In a recliner's leg-rest linkage a swinging link must come to rest against a fixed stop at each end of its travel. The stop stands on a 4.76 mm steel side plate, which can be cut to suit it.

Measured from the plate's outer face, the link runs from 7.2 to 12.0 mm, and other links sweep past at 13.2 mm. The plate's inner face must stay flush, since an arm moves behind it.

The link's flank meets the stop 62 mm from its turning point. With the actuator at full thrust each link brings 218 N·m, so the stop takes 3.5 kN sideways. The stops for the closed position are loaded every time the chair lifts its sitter. Four to a chair, 800 a year.

A plain round pin gives the link's flank the same contact at any small error of angle, and needs only sawing from 12 mm bar.

It is 16.8 mm long: through the plate, across the gap, and over the link's full thickness. It ends 1.2 mm short of the links that pass outside, and flush with the plate inside. A 4 mm fillet weld runs all round it on the plate's outer face, and stays 3.2 mm clear of the link. A bead on the inner face would stand in the arm's way, and ground flush it would hold too little.

The load acts at the middle of the link, 9.6 mm from the plate. That bends the pin with 34 N·m, and a 12 mm section sees 200 MPa. S355 leaves a margin for a load that returns with every lift. A 10 mm pin would see about 345 MPa, practically its yield.

CAD program (CadQuery, mm):

```python
"""Stop pin. z = 0 is the side plate's inner face, and z points outward, to the links."""

import cadquery as cq

T5 = 4.76
RAIL = 25
RAIL_Y = 172.5
RAIL_OUT = RAIL_Y + RAIL / 2
LAYER_A = 197
STOP_D = 12

STOP_L = LAYER_A + T5 - RAIL_OUT

result = cq.Workplane("XY").circle(STOP_D / 2).extrude(STOP_L)
```
